Design the driving shaft of a 100:1 worm reducer. Put z = 0 opposite the wheel's axis, with z towards the motor.

- Wheel: axis 75 mm away, 100 teeth, axial module 1.25, 20° flanks, pitch radius 62.5, tip radius 63.75 in its throat; right-hand.
- Front taper bearing, bore 35: inner ring starts at z 60 and is 18 wide. A seal lip runs on 35 mm between z 85 and 93.
- Rear taper bearing, bore 25: starts at z −43.7 and is 16.25 wide. A cap closes the case at z −78.5.
- Motor: shaft 19 mm with a 6 mm key, its tip at z 73 to 74; nothing of ours beyond z 105.
- 1,400 rpm, 3.75 N m, thrust 3 kN either way, 1.1 kN pushing it off the wheel.
- The flanks slide on bronze in oil and must be hard. We have no thread grinder.
- Yearly need: 20,000.

The pitch radius follows from the centres: 75 − 62.5 = 12.5 mm. One thread with a 3.927 mm lead then gives 100:1. Worm tip and wheel throat overlap along 2√(63.75² − 61.25²) = 35.4 mm, so the full thread is 36 long, with 5 mm ramps at its ends.

With no thread grinder, a quench is ruled out, because it would distort the flanks. I turn the shaft from tempered 31CrMoV9, cut the thread, nitride it and polish the flanks. The journals and the bore are ground.

Thrust goes into the bearings through collars of 42 and 32 mm. Between them the neck is 21.4 mm. Under 70 N m of bending it sees about 73 MPa.

The nose is bored 19 mm for 41 mm, with a 26 mm relief behind it where the keyway slotting tool runs out. The 35 mm outside leaves 4.8 mm at the keyway's corners. A centre hole in the tail serves a puller.

The part in build123d (millimetres):

```python
"""Worm shaft."""

import math
from build123d import *

CENTRES = 75
WORM_FACE = 86
LEAD_IN = 0.8
FLANGE_SPIGOT = 8
FRONT_BEARING = (35, 62, 18)
REAR_BEARING = (25, 52, 16.25)
SHIM = (45, 52, 2)
CLIP_T = 2
CLIP_BACK = 64
END_PLAY = 0.05
TIGHT = 0.02
MODULE = 1.25
TEETH = 100
PRESSURE = 20
LEAD, WHEEL_R = round(math.pi * MODULE, 3), MODULE * TEETH / 2
WORM_R = CENTRES - WHEEL_R
WORM_TIP, WORM_ROOT = WORM_R + MODULE, WORM_R - 1.25 * MODULE
ROOT_W = LEAD / 2 - 2.5 * MODULE * math.tan(math.radians(PRESSURE))
THREAD_L, RAMP, NECK_D, NECK_END = 36, 5, 21.4, 30
FRONT_COLLAR_D, REAR_COLLAR_D, FRONT_COLLAR, REAR_COLLAR = 42, 32, 47, 39
WORM_TAIL = 60
CENTRE_DEPTH = 4
INPUT_HUB = (19, 6, 21.8)
WORM_NOSE = 103
NOSE_LEAD_IN = 1.5
KEYWAY_L, RELIEF_D, RELIEF_W, INPUT_DRILL = 41, 26, 5, 18
FRONT_CUP = WORM_FACE - FLANGE_SPIGOT  # the cups' backs and the worm's shoulders, from the middle
REAR_CUP = CLIP_BACK - CLIP_T - SHIM[2] - END_PLAY
FRONT_SHOULDER, REAR_SHOULDER = FRONT_CUP - FRONT_BEARING[2], REAR_CUP - REAR_BEARING[2]
OUTWARD = (Align.MIN, Align.CENTER)


def turned(*outline):
    """A body of revolution about z, from (radius, z) corners."""
    with BuildPart() as body:
        with BuildSketch(Plane.XZ):
            Polygon(*outline, align=None)
        revolve(axis=Axis.Z)
    return body.part


def ring(bore, outside, start, end):
    return turned((bore / 2, start), (outside / 2, start), (outside / 2, end), (bore / 2, end))


def seat(d, floor, mouth, lead_in=LEAD_IN):
    """A bore with a lead-in at its mouth."""
    return turned((0, floor), (d / 2, floor), (d / 2, mouth - lead_in), (d / 2 + lead_in * math.tan(math.pi / 6), mouth), (0, mouth))


def keyway(bore, width, across, start, end):
    with BuildPart() as slot:
        with BuildSketch(Plane.XY.offset(start)):
            Rectangle(across - bore / 2, width, align=OUTWARD)
        extrude(amount=end - start)
    return slot.part


def worm_outline(stock=0):
    """The worm from its nose to its tail, with stock on the journals and their shoulders."""
    front, rear = (FRONT_BEARING[0] + TIGHT) / 2 + stock, (REAR_BEARING[0] + TIGHT) / 2 + stock
    big, small, neck, half = FRONT_COLLAR_D / 2, REAR_COLLAR_D / 2, NECK_D / 2, THREAD_L / 2
    return [(front - NOSE_LEAD_IN, WORM_NOSE), (front, WORM_NOSE - 2 * NOSE_LEAD_IN), (front, FRONT_SHOULDER + stock), (big, FRONT_SHOULDER + stock),
            (big, FRONT_COLLAR), (neck, NECK_END), (neck, half + RAMP), (WORM_TIP, half), (WORM_TIP, -half), (neck, -half - RAMP),
            (neck, -NECK_END), (small, -REAR_COLLAR), (small, -REAR_SHOULDER - stock), (rear, -REAR_SHOULDER - stock),
            (rear, 1 - WORM_TAIL), (rear - 0.6, -WORM_TAIL)]


bore, relief, floor = INPUT_HUB[0] / 2, WORM_NOSE - KEYWAY_L, WORM_NOSE - KEYWAY_L - RELIEF_W
flank, turns = 3 * math.tan(math.radians(PRESSURE)), math.ceil((THREAD_L / 2 + RAMP) / LEAD) + 1
with BuildPart() as groove:  # one turn, placed so that the groove faces the wheel at z = 0
    with BuildLine():
        Helix(LEAD, LEAD, WORM_R, center=(0, 0, LEAD / 4))
    with BuildSketch(Plane.XZ), Locations((WORM_ROOT, LEAD / 4)):
        Polygon((0, -ROOT_W / 2), (3, -ROOT_W / 2 - flank), (3, ROOT_W / 2 + flank), (0, ROOT_W / 2), align=None)
    sweep(is_frenet=True)
with BuildPart() as worm:
    add(turned((0, WORM_NOSE), *worm_outline(), (0, -WORM_TAIL)), rotation=(0, 0, 90))
    for k in range(-turns, turns):
        add(Pos(0, 0, k * LEAD) * groove.part, mode=Mode.SUBTRACT)
    add(seat(2 * bore, relief, WORM_NOSE), mode=Mode.SUBTRACT)
    add(ring(0, RELIEF_D, floor, relief), mode=Mode.SUBTRACT)  # the slotting tool runs out here
    add(ring(0, INPUT_DRILL, floor - 1, floor), mode=Mode.SUBTRACT)
    add(keyway(*INPUT_HUB, relief, WORM_NOSE), mode=Mode.SUBTRACT)
    add(turned((0, -WORM_TAIL), (CENTRE_DEPTH * math.tan(math.pi / 6), -WORM_TAIL), (0, CENTRE_DEPTH - WORM_TAIL)), mode=Mode.SUBTRACT)

result = worm.part
```
